Propane at 25 mbar, about 40 kW in all, enters a range at the rear right and has to reach nine fittings along its front. With x from the range's centre line, burner valves hang under the front run at −383, −304, 0 and 304 mm, pilot valves at −343, −105 and 199, a test plug at 166 and the oven's branch at 335, all with R 1/8 male taper threads. The supply joins by a 3/4 NPT female thread 775 mm behind the front run, and the way back is a lane between walls at x 392 and 454.5, which begin 29.5 mm behind the front run's axis. The shop has no internal taper tap; the part gets warm, about 80 °C, must stay gas-tight under a fitter's wrench, and 2,000 are built a year.

One bent pipe does the job with no joint between the inlet and the last valve. The 3/4 NPT connection suggests 3/4 in pipe, 26.9 mm outside. Its 19.1 mm bore carries 40 kW of propane at about 1.5 m/s, so all valves see nearly the same pressure.

The wall is 3.9 mm. That gives each tapping about four turns of thread directly in the pipe, without welded bosses. The tappings are parallel Rp 1/8, on which the fittings' taper threads seal with compound, so no taper tap is needed.

The front run starts at x −415, where a welded disc closes it. The bend has a radius of 55 mm, about twice the diameter, and begins at x 361, 26 mm past the last tapping's centre. The rear leg runs at x 416, with 10 mm free to the nearer wall, and its end is threaded 3/4 NPT. The bend has less room: it clears that wall's front edge by only 1.4 mm, and a radius of 60 mm would foul it.

Material is S235, tapped in a jig and painted with the threads masked.

CAD program (OpenSCAD, mm):

```openscad
// Manifold.

$fn = 96;
eps = 0.01;

SIGHT_HOLE = [166, 817];
KNOB_X = [-383, -304, 0, 304];
PIPE_D = 26.9;
PIPE_WALL = 3.9;
PIPE_Y = -28;
PIPE_X = 416;
PIPE_END = 747;
TAP_D = 9.7;
PILOT_X = concat([-343], [for (i = [2 : len(KNOB_X) - 1]) KNOB_X[i] - 105]);  // each pilot valve has room to be screwed in beside its neighbours
TAKEOFF_X = 335;
TEST_X = SIGHT_HOLE[0];
TAPPINGS = concat(KNOB_X, PILOT_X, [TAKEOFF_X, TEST_X]);
PIPE_START = -415;
BEND_R = 55;

// Round bar along the centre line, longer by extra at both ends
module centre_line(d, extra = 0) {
    translate([PIPE_START - extra, 0, 0])
        rotate([0, 90, 0])
            cylinder(d = d, h = PIPE_X - BEND_R - PIPE_START + extra + eps);

    translate([PIPE_X - BEND_R, BEND_R, 0])
        rotate([0, 0, -90])
            rotate_extrude(angle = 90)
                translate([BEND_R, 0])
                    circle(d = d);

    translate([PIPE_X, BEND_R - eps, 0])
        rotate([-90, 0, 0])
            cylinder(d = d, h = PIPE_END - PIPE_Y - BEND_R + extra + eps);
}

module manifold() {
    difference() {
        centre_line(PIPE_D);
        centre_line(PIPE_D - 2 * PIPE_WALL, extra = 1);
    }
}

module holes() {
    for (x = TAPPINGS)
        translate([x, 0, -PIPE_D])
            cylinder(d = TAP_D, h = PIPE_D);
}

difference() {
    manifold();
    holes();
}
```
